A motor's output shaft leaves the factory ground and keyed, and must reach the customer without dents or rust marks. It needs a cover that is pulled off by hand at installation.

- Shaft: 14 h6, 26 long from its end to a 17 mm shoulder.
- Key: 5 wide, its top 9 from the shaft's axis, lying from 2 to 22 from the shaft's end.
- It must stay on through packing and transport, and push on and pull off without tools.
- It must not scratch the ground surface.
- Quantity: 20,000 a year.

A soft thermoplastic elastomer stretches over the shaft, grips it and cannot mark it. It is injection-moulded as a closed sleeve, parted at the rim.

The hollow follows shaft and key together, so the key is covered too and the cap goes on in one position. It is 25.8 deep and ends 0.2 short of the shoulder.

At the closed end the hollow is 0.2 smaller in radius than the shaft. It widens by 0.6° toward the mouth, where it clears the shaft by about 0.07. The cap therefore starts easily and grips over its inner 19 mm; the same taper lets it leave the core.

The wall is 0.9, enough to cushion a knock and still stretch. A rim 1 thick and about 20.6 across at the mouth gives the fingers an edge to pull on.

The model, in CadQuery:

```python
"""Shaft cap."""

from math import radians, sqrt, tan
import cadquery as cq

CORE_DRAFT = 3
SHAFT_D, SHAFT_L, SHOULDER_AT = 13.995, 30, -4
KEY = (5, 5, 20)
KEYWAY_DEPTH = 3
CAP_WALL, CAP_RIM, CAP_DRAFT, CAP_GRIP = 0.9, (20, 1), 0.6, 0.2


def drafted(r, low, high, draft):
    """A round boss or core of radius r at low that narrows toward high (widens, with a negative draft)."""
    height = abs(high - low)
    far = r - height * tan(radians(draft))
    return cq.Workplane(obj=cq.Solid.makeCone(r, far, height, cq.Vector(0, 0, low), cq.Vector(0, 0, high - low)))


def cap_section(wall, z):
    """The cap's hollow at its closed end, grown by wall."""
    r = SHAFT_D / 2 - CAP_GRIP + wall
    x = (KEY[0] + 0.1) / 2 + wall
    top = SHAFT_D / 2 - KEYWAY_DEPTH + KEY[1] + 0.05 + wall
    corner = 0.15 + wall
    y = sqrt(r**2 - x**2)
    return (
        cq.Workplane("XY", origin=(0, 0, z))
        .moveTo(x, y)
        .lineTo(x, top - corner)
        .tangentArcPoint((x - corner, top), relative=False)
        .lineTo(corner - x, top)
        .tangentArcPoint((-x, top - corner), relative=False)
        .lineTo(-x, y)
        .threePointArc((0, -r), (x, y))
        .close()
        .val()
    )


deep = SHAFT_L + SHOULDER_AT - 0.2
spread = deep * tan(radians(CAP_DRAFT))

body = cq.Solid.makeLoft([cap_section(CAP_WALL, -CAP_WALL), cap_section(CAP_WALL + spread, deep)], True)
hollow = cq.Solid.makeLoft([cap_section(0, 0), cap_section(spread, deep)], True)

result = (
    cq.Workplane(obj=body)
    .faces("<Z")
    .edges()
    .chamfer(0.4)
    .union(drafted(CAP_RIM[0] / 2 + 0.3, deep, deep - CAP_RIM[1], CORE_DRAFT))
    .cut(cq.Workplane(obj=hollow))
)
```
